- Carries the column of a robot's rolling stand, unbolted on a workshop floor. Weight low down is welcome.
- Datum: the column's axis and the floor.
- Column flange: 232 mm across, eight M8 on a 200 circle, the first 22.5° from the sideways axis; its seat is 226 up.
- Four M16 levelling feet, 230 to each side, 439 in front and 212 behind. Their lock nuts seat 129 up.
- Four casters with M10 stems 15 long, 230 to each side, 360 in front and 130 behind. They seat 105 up, and each wheel sweeps a circle of 117.
- Load: 130 kg in all, with 550 N·m tipping the column forward.
- Coolant and chips on the floor.
- No wider than the table above, 702.
- 150 a year.

The stand needs weight near the floor and a shape that joins four corners to one column. Grey iron, sand cast, gives both in one piece, and 150 a year pays for a pattern but not for much more.

Two legs run front to back under a roof that rises to a cone below the column. The casting is open underneath, so one core forms the room. Walls are 8 mm. The legs are 137 wide, which leaves 121 inside at the lower edge for a wheel's 117 sweep, and their sides have 4° of draft.

The deck under the column is 16 thick, twice the M8 thread. At 550 N·m the worst bolt pulls 4 x 550 / (8 x 0.2) = 1.4 kN. Bosses of 54 and 34 mm hang inside the legs for feet and casters; the M16 threads are 24 long. These bosses are much heavier than the walls, so the foundry must chill them.

The part in CadQuery (millimetres):

```python
"""Foot. z = 0 on the floor; the column's axis stands at x = 0, y = 250, and the front lies toward -y."""

import math
import cadquery as cq

PITCH = {2: 0.4, 3: 0.5, 4: 0.7, 5: 0.8, 6: 1.0, 8: 1.25, 10: 1.5, 12: 1.0, 16: 2.0}  # M12 is fine
TAP_DRILL = {3: 2.5, 4: 3.3, 5: 4.2, 6: 5.0, 8: 6.8, 10: 8.5, 12: 11.0, 16: 14.0}
POINT = 140
COLUMN_Y = 250
COLUMN_CIRCLE = 200
COLUMN_BOLTS = 8
FOOT_W, LEG_W, LEG_ENDS, LEG_CORNER, LEG_EDGE, LEG_DRAFT = 597, 137, (-253, 527), 50, 40, 4
FOOT_LOW, LEG_TOP, FOOT_TOP, CONE_D, CONE_TOP_D, CONE_EDGE = 48, 135, 226, 332, 280, 10
LEG_X = (FOOT_W - LEG_W) / 2
WING = ((0, 81, 428, 210, 214), (120, 39, 432, 168, 204), (LEG_X - 5, 3, 436, 118, 130))  # x, front, rear, height of the eaves, height of the ridge
WING_LEAN, RIDGE = 0.25, 130
FOOT_WALL, FOOT_DECK = 8, 16
LEVELLERS = [(s * LEG_X, y) for s in (-1, 1) for y in (-189, 462)]
LEVELLER_SEAT = 129
LEVELLER_RECESS = 46
CASTERS = [(s * LEG_X, y) for s in (-1, 1) for y in (-110, 380)]
LEVELLER_BOSS = 54
CASTER_BOSS = 34
BOSS_Z = 105
CASTER_STEM = 15


def tapped(size, grip):
    """Blind threads for screws that reach in by grip."""
    r, wide = TAP_DRILL[size] / 2, size / 2
    depth = round(grip + 3.2 * PITCH[size], 1)
    thread = round(grip + 1.6 * PITCH[size], 1)
    tip = depth + r / math.tan(math.radians(POINT / 2))
    return (
        cq.Workplane("XZ")
        .polyline([(0, 0), (wide, 0), (wide, thread), (r, thread), (r, depth), (0, tip)])
        .close()
        .revolve(360, (0, 0, 0), (0, 1, 0))
    )


def foot_body(wall=0.0, top=FOOT_TOP):
    """Two legs, the cone under the column and the roof between them; with a wall, the room beneath."""
    low, (front, rear) = FOOT_LOW - bool(wall), LEG_ENDS
    leg = (
        cq.Workplane("XY", origin=(LEG_X, (front + rear) / 2, low))
        .placeSketch(cq.Sketch().rect(LEG_W - 2 * wall, rear - front - 2 * wall).vertices().fillet(LEG_CORNER - wall))
        .extrude(LEG_TOP - wall - low, taper=LEG_DRAFT)
        .faces(">Z")
        .edges()
        .fillet(LEG_EDGE - wall)
    )

    sections = []
    for x, front, rear, eaves, ridge in WING:
        lean, a, b = WING_LEAN * (eaves - wall - low), front + 1.1 * wall, rear - 1.1 * wall
        outline = [
            (a, low),
            (b, low),
            (b - lean, eaves - 1.1 * wall),
            (COLUMN_Y + RIDGE / 2, ridge - 1.2 * wall),
            (COLUMN_Y - RIDGE / 2, ridge - 1.2 * wall),
            (a + lean, eaves - 1.1 * wall),
        ]
        sections.append(cq.Wire.makePolygon([cq.Vector(x, y, z) for y, z in outline], close=True))
    roof = cq.Solid.makeLoft(sections, True)

    cone = (
        cq.Workplane(obj=cq.Solid.makeCone(CONE_D / 2 - wall, CONE_TOP_D / 2 - wall, top - low, cq.Vector(0, COLUMN_Y, low)))
        .faces(">Z")
        .edges()
        .fillet(CONE_EDGE)
    )

    side = leg.union(roof)
    return side.union(side.mirror("YZ")).union(cone)


def foot_room():
    """Beneath the foot, less the bosses for levellers and casters."""
    room = foot_body(FOOT_WALL, FOOT_TOP - FOOT_DECK)
    height = LEG_TOP - 4 - BOSS_Z
    for places, d in ((LEVELLERS, LEVELLER_BOSS), (CASTERS, CASTER_BOSS)):
        for x, y in places:
            room = room.cut(cq.Solid.makeCone(d / 2, d / 2 + 0.05 * height, height, cq.Vector(x, y, BOSS_Z)))
    return room


column_taps = (
    cq.Workplane("XY", origin=(0, COLUMN_Y, FOOT_TOP))
    .polarArray(COLUMN_CIRCLE / 2, 22.5, 360, COLUMN_BOLTS)
    .circle(8 / 2)
    .extrude(-FOOT_DECK)
)
leveller_seats = cq.Workplane("XY", origin=(0, 0, LEVELLER_SEAT)).pushPoints(LEVELLERS)
leveller_recesses = leveller_seats.circle(LEVELLER_RECESS / 2).extrude(LEG_TOP + 1 - LEVELLER_SEAT)
leveller_taps = (
    cq.Workplane("XY", origin=(0, 0, BOSS_Z))
    .pushPoints(LEVELLERS)
    .circle(16 / 2)
    .extrude(LEVELLER_SEAT - BOSS_Z)
)

piece = foot_body().cut(foot_room()).cut(leveller_recesses).cut(column_taps).cut(leveller_taps)

caster_tap = tapped(10, CASTER_STEM)
for x, y in CASTERS:
    piece = piece.cut(caster_tap.translate((x, y, BOSS_Z)))

result = piece
```
